- Spreads a lift motor's load over the floor of a drone's nylon motor cup.
- Datum: motor axis; angles from the boom's direction.
- Cup: recess 63 mm across; floor 2.5 mm thick, 4 mm at the screws, with a 10 mm centre hole, four 8 mm air holes at radius 13.5 and four 4 mm drains at radius 27, all at 0, 90, 180 and 270°.
- Motor above: base 48 mm across, four M3 threads 6 mm deep on a 25 mm circle at 45°.
- Below: four flanged metal bushes, 5.3 mm long, pass the floor. M3 × 12 screws come up through them.
- Loads: 83 N upward, 2.0 N m of torque.
- Rain, -20 to 45 °C.
- 400 pieces a year.

With metal bushes below and a metal plate above, the screws clamp only metal, and the nylon floor can't creep loose. A flat disc with holes is laser work, in 6061-T6 sheet, anodised so that adhesive holds.

The disc is 62.6 mm across, 0.2 mm clear of the recess all round, so it covers nearly the whole floor. About 2,650 mm² remain for the bond, and 83 N pulls on it with only 0.03 MPa.

Two millimetres of thickness suit the screw: 12 less 5.3 and 2 leaves 4.7 mm in the motor's 6 mm threads. The torque puts 2.0 / (4 × 0.0125) = 40 N on each screw. The holes are 3.3 mm, with more than 4 mm of metal between them and the air holes. Air holes, drains and centre hole repeat the cup's, so air reaches the motor and rain runs out.

CAD program (CadQuery, mm):

```python
"""Motor plate."""

import cadquery as cq

MOUNT_VENT_R = 13.5
CUP_RECESS = 63
MOTOR_PLATE = 2
LIFT_CIRCLE, LIFT_VENT_D = 25, 8  # air reaches the motor through cup and plate
DRAIN_D, DRAIN_R = 4, 27  # rain leaves the cups

plate = (
    cq.Workplane("XY")
    .circle(CUP_RECESS / 2 - 0.2)
    .circle(5)
    .polarArray(LIFT_CIRCLE / 2, 45, 360, 4)
    .circle(1.65)
    .polarArray(MOUNT_VENT_R, 0, 360, 4)
    .circle(LIFT_VENT_D / 2)
    .polarArray(DRAIN_R, 0, 360, 4)
    .circle(DRAIN_D / 2)
    .extrude(-MOTOR_PLATE)
)

result = plate
```
